Racks differ in depth, and this piece makes up the difference between a server's slide and the left rear post. Lengths run from the front post's inner face, in mm.

- Rear post's inner face: anywhere from 725 to 770 with no tool; up to 850 after moving screws on the bench.
- Post: 9.5 square holes, 15.875 apart, 18 out from the server's side; sheet to 2.5. The bracket must draw back to get between the posts.
- Slide: 35 high, back 11 from the server's side, ending at 694. Shoulder screws of 6 mm stand at 593 and 673; spare threads at 535 and 615. Another bracket covers it up to 220.
- A sprung plunger, nose 8.7 square, blocks lifting at the middle hole. Its housing needs 2.5 rivets 12.8 above and below that hole, 7.2 in front of the post.
- Load: 99 N down when shut, 47 N up when drawn out.
- Make 50,000 a year.

The posts themselves can set the depth if the bracket slides freely on the shoulder screws, which then stay tight. Slots of 70 × 6.4 mm give 70 − 6 = 64 mm of travel, from 712 to 776. The hooks reach 5.1 mm, so the bracket can shorten and pass posts from 718.

The slots repeat every 80 mm, the distance between the screws, so both screws always sit alike. The next pair of slots covers 792 to 856, and the spare threads fill the gap before it. Three slots would do for 850; five let the same bracket serve deeper racks.

That makes it 438 mm long. At 850 it still overlaps the slide by 282 mm, and at its shortest it stays 54 mm clear of the front bracket.

It is 1.5 mm S355 from a progressive die, zinc plated: a sleeve round the slide, a step, and a flange with two hooks over the lower edges of the outer holes. The plunger takes the 47 N of lift.

The part in CadQuery (millimetres):

```python
"""Left rear bracket.

y runs forward from the rear post's inner face, and z out from the server's side. x runs up from the middle hole
until the last line mirrors the part; in the result it runs down.
"""

from math import copysign, cos, radians, sin
import cadquery as cq

SLIDE_H = 11
POST_HOLE, POST_PITCH, POST_Z = 9.5, 15.875, 18
BRACKET_T = 1.5
BEND_R = 1.2
CORNER_R = 1.5
REAR_L = 438
FLANGE_LOW, FLANGE_HIGH, FLANGE_TOP = -22, 20, 27  # it stays in its unit of 44.45, also while it is lifted off its hooks
BASE_Z, BASE_L, JOGGLE, NECK_W, SLEEVE_Y, SLEEVE_GAP, SLEEVE_SLOPE, SLEEVE_R = 8.5, 14, 45, 33, 20.5, 0.3, 70, 2.5
HOOK_W, HOOK_NECK, HOOK_ANGLE, HOOK_TIP, HOOK_R, HOOK_FLAT = 7.5, 0.8, 60, 1.5, 1, 7  # for post sheet to 2.5; the tip hangs 1.9 behind it
HOOK_ROOTS = [row * POST_PITCH - POST_HOLE / 2 + BRACKET_T + BEND_R for row in (-1, 1)]  # each hook lies on the lower edge of its hole
RELIEF_W, RELIEFS = 1.5, (6, 1.5)
SLOT_Y, SLOT_PITCH, SLOT_COUNT, SLOT_L, SLOT_W = 36, 80, 5, 70, 6.4
RIVET_X = 12.8
RIVET_Y = 7.2
RIVET_HOLE = 2.6
PLUNGER_R = 0.6
PLUNGER_HOLE = 9
MEMBER_T = 1.2
BALL_D, BALL_X, BALL_Z, RACE_R, PRELOAD = 4, 14.3, 4.8, 2.05, 0.01  # the preload is set by the choice of the balls' gauge


def channel(t, r, slope, race_r, wrap, lip, height):
    """Half a channel whose second bend lies round a row of balls: outside it for a positive wrap, inside it for a negative one."""
    shift = RACE_R - BALL_D / 2 + PRELOAD
    centre, step = (BALL_X - shift, race_r - r) if wrap > 0 else (BALL_X + shift, -(race_r + r + t))
    a = radians(slope)
    flank = (height - t - r - step * cos(a)) / sin(a)
    return [(centre - flank * cos(a) + step * sin(a), slope, r), (flank, wrap, race_r), (lip, 0, 0)]


def joggle(t, r, rise):
    """The straight between two opposite bends that step a sheet by rise, and the length that the step takes."""
    a = radians(JOGGLE)
    straight = (rise - (2 * r + t) * (1 - cos(a))) / sin(a)
    return straight, (2 * r + t) * sin(a) + straight * cos(a)


SLEEVE_STEPS = channel(BRACKET_T, SLEEVE_R, SLEEVE_SLOPE, RACE_R + MEMBER_T + SLEEVE_GAP, 40, 1.6, SLIDE_H + BRACKET_T - BALL_Z)
FLANGE_STEPS = [(BASE_L - BRACKET_T - BEND_R, 90, BEND_R), (FLANGE_TOP - BASE_Z - BRACKET_T - BEND_R, 0, 0)]
NECK_RAMP, NECK_RUN = joggle(BRACKET_T, BEND_R, SLIDE_H - BASE_Z)
NECK_STEPS = [(0, JOGGLE, BEND_R), (NECK_RAMP, -JOGGLE, BEND_R)]
HOOK_STEPS = [(0, 90, BEND_R), (HOOK_NECK, -HOOK_ANGLE, BEND_R), (HOOK_TIP, 0, 0)]
REAR_HOLES = [(0, SLOT_Y + SLOT_L / 2 + i * SLOT_PITCH) for i in range(SLOT_COUNT)]


def strip(plane, t, steps):
    """The section of a bent sheet whose middle plane leaves the origin along x; a positive bend turns toward y."""
    at, runs = (0, 0, 0), []  # x, y and heading
    for straight, angle, radius in steps:
        if straight:
            x, y, a = at
            end = (x + straight * cos(a), y + straight * sin(a), a)
            runs.append([at, end])
            at = end
        if angle:
            x, y, a = at
            r = copysign(radius + t / 2, angle)
            cx, cy = x - r * sin(a), y + r * cos(a)
            middle, end = [(cx + r * sin(b), cy - r * cos(b), b) for b in (a + radians(angle) / 2, a + radians(angle))]
            runs.append([at, middle, end])
            at = end

    def beside(station, distance):
        x, y, a = station
        return x - distance * sin(a), y + distance * cos(a)

    def draw(section, run, distance):
        points = [beside(station, distance) for station in run[1:]]
        return section.threePointArc(*points) if len(points) == 2 else section.lineTo(*points[0])

    section = cq.Workplane(plane).moveTo(*beside(runs[0][0], t / 2))
    for run in runs:
        section = draw(section, run, t / 2)
    section = section.lineTo(*beside(at, -t / 2))
    for run in reversed(runs):
        section = draw(section, run[::-1], -t / 2)
    return section.close()


t, web_y = BRACKET_T, BASE_L + NECK_RUN

flange_plane = cq.Plane(origin=(FLANGE_HIGH, BASE_L, BASE_Z + t / 2), xDir=(0, -1, 0), normal=(-1, 0, 0))
part = (
    strip(flange_plane, t, FLANGE_STEPS)
    .extrude(FLANGE_HIGH - FLANGE_LOW)
    .edges("(|Y and >Z) or (|Z and >Y)")
    .fillet(CORNER_R)
)

neck_plane = cq.Plane(origin=(0, BASE_L, BASE_Z + t / 2), xDir=(0, 1, 0), normal=(1, 0, 0))
part = part.union(strip(neck_plane, t, NECK_STEPS).extrude(NECK_W / 2, both=True))

web = SLEEVE_STEPS[0][0]
part = part.union(
    cq.Workplane("XY", origin=(0, 0, SLIDE_H))
    .polyline([(-NECK_W / 2, web_y), (NECK_W / 2, web_y), (web, SLEEVE_Y), (-web, SLEEVE_Y)])
    .close()
    .extrude(t)
)

sleeve_plane = cq.Plane(origin=(0, SLEEVE_Y, SLIDE_H + t / 2), xDir=(1, 0, 0), normal=(0, 1, 0))
sleeve = strip(sleeve_plane, t, SLEEVE_STEPS).extrude(REAR_L - SLEEVE_Y)
part = part.union(sleeve.union(sleeve.mirror("YZ")))

part = part.cut(
    cq.Workplane("XY", origin=(0, 0, BASE_Z))
    .pushPoints(REAR_HOLES)
    .slot2D(SLOT_L, SLOT_W, 90)
    .pushPoints([(-RIVET_X, RIVET_Y), (RIVET_X, RIVET_Y)])
    .circle(RIVET_HOLE / 2)
    .extrude(SLIDE_H)
)

# the plunger's hole, and the openings that the hooks are cut from
part = part.cut(
    cq.Workplane("XZ", origin=(0, 0, POST_Z))
    .rect(PLUNGER_HOLE, PLUNGER_HOLE)
    .extrude(-t)
    .edges("|Y")
    .fillet(PLUNGER_R)
)
for root, relief in zip(HOOK_ROOTS, RELIEFS):
    part = part.cut(
        cq.Workplane("XZ", origin=(root - HOOK_FLAT / 2, 0, POST_Z))
        .rect(HOOK_FLAT, HOOK_W)
        .extrude(-t)
        .edges("|Y and <X")
        .fillet(HOOK_R)
    )
    part = part.cut(
        cq.Workplane("XZ", origin=(root - relief / 2, 0, POST_Z))
        .rarray(1, HOOK_W + RELIEF_W, 1, 2)
        .slot2D(relief + RELIEF_W, RELIEF_W)
        .extrude(-t)
    )

for root in HOOK_ROOTS:
    hook_plane = cq.Plane(origin=(root, t / 2, POST_Z), xDir=(-1, 0, 0), normal=(0, 0, 1))
    part = part.union(strip(hook_plane, t, HOOK_STEPS).extrude(HOOK_W / 2, both=True))
across_tip = cq.Vector(cos(radians(HOOK_ANGLE)), -sin(radians(HOOK_ANGLE)), 0)
part = part.edges(cq.selectors.ParallelDirSelector(across_tip)).fillet(HOOK_R)

result = part.mirror("YZ")
```
